- Open tank of a floor-standing parts washer: 50 L of water-based degreaser at up to 40 °C, with spare room for parts.
- Heights are from the underside of its base, 545 mm above the floor. The rim must lie 700 to 900 mm above the floor.
- Four brackets under the corners of the base each bring up to 550 N. Their plates reach 333 mm sideways and 207 mm front to back from the middle.
- Shelf ledges on the long walls need flat wall from 114 to 134 mm and carry 15 kg.
- The rear rim takes a hinge leaf 609 mm long. A lid stay pushes on the rear wall at 251 mm with up to 238 N.
- Right wall, centred 110 mm behind the middle: a 110 x 62 mm flange passes out and drops 6 mm over a sill at 181 mm. Two M4 screws sit 132 mm apart at 231 mm.
- Drain boss, 18 mm pilot, 240 mm right of the middle.
- 20,000 a year.

The tank has to stay tight, so I draw it in one piece from 1.2 mm DC01. Folded sheet would leave four corner seams to weld and test on each of 20,000 tanks.

The floor is 722 x 482 mm, so 50 L stands about 145 mm deep, some 35 mm below the sill. A height of 265 mm puts the rim at 810 mm.

Corners of 45 mm and a floor radius of 21 mm let the sheet flow, and walls that open by 1.2° release the punch. At this depth it still takes two draws. The corners are the hard part, and may force a deep-drawing grade.

Flat walls this long would flex. A bead 530 mm long and 5 mm deep stiffens each long wall just above the ledges. A panel 4 mm deep does so on each end, and stops below the sill. The rim is turned down 9 mm, which stiffens it and hides the cut edge.

Window, drain and screw holes are pierced after drawing, which would pull them out of shape.

The model, in CadQuery:

```python
"""Tank."""

from math import radians, tan
import cadquery as cq

RIM_L, RIM_W, RIM_CORNER, TANK_H, TANK_T = 775, 540, 65, 265, 1.2
FLOOR_L, FLOOR_W, FLOOR_CORNER, DRAFT = 722, 482, 45, 1.2
FLOOR_R, MOUTH_R, LIP_H, LIP_R = 21, 6, 9, 2.4
BEAD_L, BEAD_W, BEAD_H, BEAD_SLOPE, BEAD_Z = 530, 28, 5, 65, 150
PANEL_L, PANEL_W, PANEL_H, PANEL_SLOPE, PANEL_CORNER, PANEL_Z = 330, 122, 4, 60, 18, 108
BOX_Y = 110  # middle of the pump box and of its window
WINDOW_L, WINDOW_H, SILL_Z, WALL_SCREWS = 114, 64, 181, ((-66, 231), (66, 231))  # the window behind the pump box, and the screws beside it
DRAIN_X, DRAIN_HOLE = 240, 18.2
TAP_HOLE = 4.5
FRONT, RIGHT, REAR, LEFT = (
    cq.Location((0, 0, 0), (0, 0, 1), 90 * k) * cq.Location((0, -(FLOOR_W, FLOOR_L)[k % 2] / 2, 0), (1, 0, 0), 90 + DRAFT)
    for k in range(4)
)  # walls: y up, z outward


def rounded(length, width, corner, z=0):
    """A rectangle with round corners, ready to extrude from height z."""
    outline = cq.Sketch().rect(length, width).vertices().fillet(corner).reset()
    return cq.Workplane("XY", origin=(0, 0, z)).placeSketch(outline)


def level(part, k):
    """The k-th horizontal face of the part, counted upward."""
    return sorted(part.faces("|Z").vals(), key=lambda face: face.Center().z)[k]


def emboss(body, places, t, length, width, corner, height, slope, blend):
    """Raises a form with a flat top of length x width out of the sheet's face at each place; without a corner its ends are round."""
    run = height * tan(radians(slope))
    foot_l, foot_w = length + 2 * run, width + 2 * run
    if corner:
        outline = rounded(foot_l, foot_w, corner + run)
    else:
        outline = cq.Workplane("XY").slot2D(foot_l, foot_w)
    form = outline.extrude(height, taper=slope).union(
        cq.Workplane("XY", origin=(0, 0, -t / 2)).rect(foot_l + blend, foot_w + blend).extrude(t / 2)
    )
    root, top = level(form, 1), level(form, 2)
    form = form.newObject(root.innerWires()[0].Edges() + top.Edges()).fillet(blend).val()
    for place in places:
        body = body.union(form.moved(place))
    for place in places:
        body = body.cut(form.moved(place * cq.Location((0, 0, -t))))
    return body


def pan(length, width, corner, depth, t, r, brim, brim_r, draft):
    """A drawn pan, open upward, with the outside of its floor on z = 0; brim is the outline of its flange."""
    inset = t - t * tan(radians(draft))
    shell = (
        rounded(length, width, corner)
        .extrude(depth, taper=-draft)
        .union(rounded(*brim, z=depth - t).extrude(t))
        .cut(rounded(length - 2 * inset, width - 2 * inset, corner - inset, z=t).extrude(depth, taper=-draft))
    )
    shell = shell.newObject(level(shell, 1).Edges()).fillet(r)
    shell = shell.newObject(level(shell, 0).Edges()).fillet(r + t)
    shell = shell.newObject(level(shell, 2).innerWires()[0].Edges()).fillet(brim_r)
    shell = shell.newObject(level(shell, 3).innerWires()[0].Edges()).fillet(brim_r + t)
    return shell


def tank_pressing(stock=0):
    """The drawn tank with a flat flange, wider by the stock for its lip."""
    return pan(FLOOR_L, FLOOR_W, FLOOR_CORNER, TANK_H, TANK_T, FLOOR_R, (RIM_L + 2 * stock, RIM_W + 2 * stock, RIM_CORNER + stock), MOUTH_R, DRAFT)


def tank_pierced(stock=0):
    openings = (
        cq.Sketch()
        .push([(0, SILL_Z + WINDOW_H / 2)])
        .rect(WINDOW_L, WINDOW_H)
        .reset()
        .vertices()
        .fillet(TANK_T)
        .reset()
        .push(WALL_SCREWS)
        .circle(TAP_HOLE / 2)
        .reset()
    )
    wall = cq.Workplane(cq.Plane(RIGHT * cq.Location((BOX_Y, 0, 0))))
    drain = cq.Workplane("XY", origin=(DRAIN_X, 0, 0)).circle(DRAIN_HOLE / 2).extrude(TANK_T)
    return tank_pressing(stock).cut(wall.placeSketch(openings).extrude(2 * TANK_T, both=True)).cut(drain)


# turned-down lip
lip = (
    rounded(RIM_L, RIM_W, RIM_CORNER, z=TANK_H - LIP_H)
    .extrude(LIP_H)
    .cut(rounded(RIM_L - 2 * TANK_T, RIM_W - 2 * TANK_T, RIM_CORNER - TANK_T, z=TANK_H - LIP_H).extrude(LIP_H))
)
tank = tank_pierced().union(lip)
for k, radius in ((-2, LIP_R), (-1, LIP_R + TANK_T)):
    tank = tank.newObject(level(tank, k).outerWire().Edges()).fillet(radius)

run = BEAD_H * tan(radians(BEAD_SLOPE))
beads = [wall * cq.Location((0, BEAD_Z, 0)) for wall in (FRONT, REAR)]
tank = emboss(tank, beads, TANK_T, BEAD_L - 2 * run, BEAD_W - 2 * run, None, BEAD_H, BEAD_SLOPE, 10)

run = PANEL_H * tan(radians(PANEL_SLOPE))
panels = [wall * cq.Location((0, PANEL_Z, 0)) for wall in (LEFT, RIGHT)]
tank = emboss(tank, panels, TANK_T, PANEL_L - 2 * run, PANEL_W - 2 * run, PANEL_CORNER - run, PANEL_H, PANEL_SLOPE, 8)

result = tank
```
